- Anchors the studs of four diaphragm valves behind a pump's PTFE valve block, which is too soft to hold threads.
- The block is 120 × 112 mm and 72 thick. Behind it comes a 12 mm polypropylene plate, and this part bears on that plate's back.
- Datum: the centre of the stud pattern. Sixteen M4 studs arrive square to the plate at x ±13 and ±47, y ±8 and ±42. They reach 5.5 mm past the polypropylene.
- Disc springs at the front keep 210 N on each stud, 3360 N in all, for years.
- The console's wall is 20 mm behind the polypropylene. No tool reaches in there once the pump is mounted.
- Acid and ammonia fumes, and drips if a fitting leaks.
- 120 needed a year.

Sixteen studs need firm threads behind two plastics that both creep. One steel plate gives them all a thread and spreads their pull: 3360 N over 108 × 98 mm is 0.32 MPa on the polypropylene. A 9 mm washer under each stud would press with 210 / 48 = 4.4 MPa and slowly sink in.

The threads are in the plate itself, so no loose nut has to be held in the 20 mm gap. At 6 thick it covers the studs' 5.5 mm ends, nearly eight turns of M4, and leaves 14 to the wall. The outer holes are 7 from the edges.

The plate is laser-cut from 316 stainless steel and tapped. Stainless alone would corrode in hydrochloric fumes, so it is then coated with PTFE. A coat of 0.025 mm takes 0.1 mm off the threads' pitch diameter, and the studs could bind. So an M4 tap is run through again after coating, and the studs go in with perfluorinated grease to keep fumes off the bared threads. Corners have a radius of 4.

The model, in build123d:

```python
"""Engine nut plate. The brief's datum, the centre of the stud pattern, is at x = 0, y = -61; the face at z = 0 bears on the polypropylene."""

from build123d import *

M4 = (4, 0.7)
CLEAR = {3: 3.4, 4: 4.5, 5: 5.5, 6: 6.6, 8: 8.5}  # clearance holes
WALL = 12
VALVE_SCREWS = 34
NUT_PLATE_T = 6
COLUMN_X, ROW_NEAR, ROW_FAR = 30, 36, 86  # valve centres: to each side of x = 0, and below y = 0
BLOCK_NUT_PLATE = (-54, 54, -ROW_FAR - 24, 24 - ROW_NEAR)
DOWN = (Align.CENTER, Align.CENTER, Align.MAX)


def mid(panel):
    return (panel[0] + panel[1]) / 2, (panel[2] + panel[3]) / 2


def span(panel):
    return panel[1] - panel[0], panel[3] - panel[2]


def corners(across, up, at=(0, 0)):
    return [(at[0] + i * across / 2, at[1] + j * up / 2) for i in (-1, 1) for j in (-1, 1)]


def valve_screws(seats):
    return [screw for seat in seats for screw in corners(VALVE_SCREWS, VALVE_SCREWS, seat)]


BLOCK_SEATS = [(side * COLUMN_X, -row) for side in (-1, 1) for row in (ROW_NEAR, ROW_FAR)]


def drill(face, places, d, depth=WALL):
    with Locations(*[face * Pos(*place) for place in places]):
        Cylinder(d / 2, depth, align=DOWN, mode=Mode.SUBTRACT)


def block(across, up, z0, z1, at=(0, 0), radius=0, mode=Mode.ADD):
    with BuildSketch(Pos(*at, z0)) as outline:
        RectangleRounded(across, up, radius) if radius else Rectangle(across, up)
    extrude(outline.sketch, amount=z1 - z0, mode=mode)


panel = BLOCK_NUT_PLATE
seats = BLOCK_SEATS
screws = ()

with BuildPart() as part:
    block(*span(panel), -NUT_PLATE_T, 0, mid(panel), 4)
    drill(Location(), valve_screws(seats), M4[0])
    if screws:
        drill(Location(), screws, CLEAR[6])

result = part.part
```
